This gear turns a loaded turntable. It meshes with a hardened ring of 152 external teeth, module 2.5 and 20 mm wide, at a centre distance of 217.5 mm, and sits on a gearbox shaft of 16 mm with a 5 mm key and an M5 thread in its end. It runs at up to 100 rpm in both directions and passes 41 N m at peak; 400 are needed a year.

The centre distance leaves no choice of tooth count: 2 x 217.5 / 2.5 - 152 = 22. That is enough teeth to avoid undercut at 20°.

The ring is hardened and each pinion tooth meets it seven times as often as a ring tooth does, so the pinion must be hard too. 42CrMo4 is hobbed soft, then hardened, and the bore is ground last.

Tooth force is 41 N m / 27.5 mm = 1.5 kN. Over 20 mm of contact that bends the root with roughly 90 MPa, which is low for this steel. The pinion is 22 mm wide, 1 mm past the ring on each side, so small height errors do not shorten the contact.

The teeth are thinned by 0.2 mm for backlash. The keyway leaves 14 mm of steel under the tooth roots. Both faces are plain; a washer and screw on the shaft's end hold the gear.

The part in CadQuery (millimetres):

```python
"""Pinion."""

import math
import cadquery as cq

MODULE = 2.5
PINION_TEETH = 22
BACKLASH = 0.2
PINION_W = 22
PINION_BORE = 16
PINION_KEY = 5
PINION_KEYWAY = PINION_BORE / 2 + 2.3


def polar(r, angle):
    return r * math.cos(math.radians(angle)), r * math.sin(math.radians(angle))


def gear_outline(teeth, thinning):
    """Involute teeth of 20 degrees with root fillets; one tooth stands on +x."""
    pitch, pressure = MODULE * teeth / 2, math.radians(20)
    base, tip, root = pitch * math.cos(pressure), pitch + MODULE, pitch - 1.25 * MODULE
    involute = lambda a: math.tan(a) - a
    half = lambda r: math.degrees((math.pi * MODULE / 2 - thinning) / (2 * pitch) + involute(pressure) - involute(math.acos(min(base / r, 1))))
    start = max(base, root + 0.3 * MODULE)
    foot = half(start) + math.degrees(0.22 * MODULE / root)
    knee = (root + 0.3 * (start - root), half(start) + 0.3 * (foot - half(start)))
    flank = [(root, foot), knee, (start, half(start)), (pitch, half(pitch)), (tip, half(tip))]
    rise = [(r, -a) for r, a in flank] + [(tip, 0)] + flank[::-1] + [(root, 180 / teeth), (root, 360 / teeth - foot)]
    gear = cq.Workplane("XY").moveTo(*polar(*rise[0]))
    for k in range(teeth):
        points = [polar(r, a + 360 * k / teeth) for r, a in rise]
        for i in range(0, 12, 2):
            gear = gear.threePointArc(points[i + 1], points[i + 2])
    return gear.close()


keyway = cq.Workplane("XY").box(PINION_KEYWAY, PINION_KEY, PINION_W, centered=(False, True, False))

result = (
    gear_outline(PINION_TEETH, BACKLASH)
    .extrude(PINION_W)
    .faces(">Z")
    .workplane(origin=(0, 0, PINION_W))
    .hole(PINION_BORE)
    .cut(keyway)
)
```
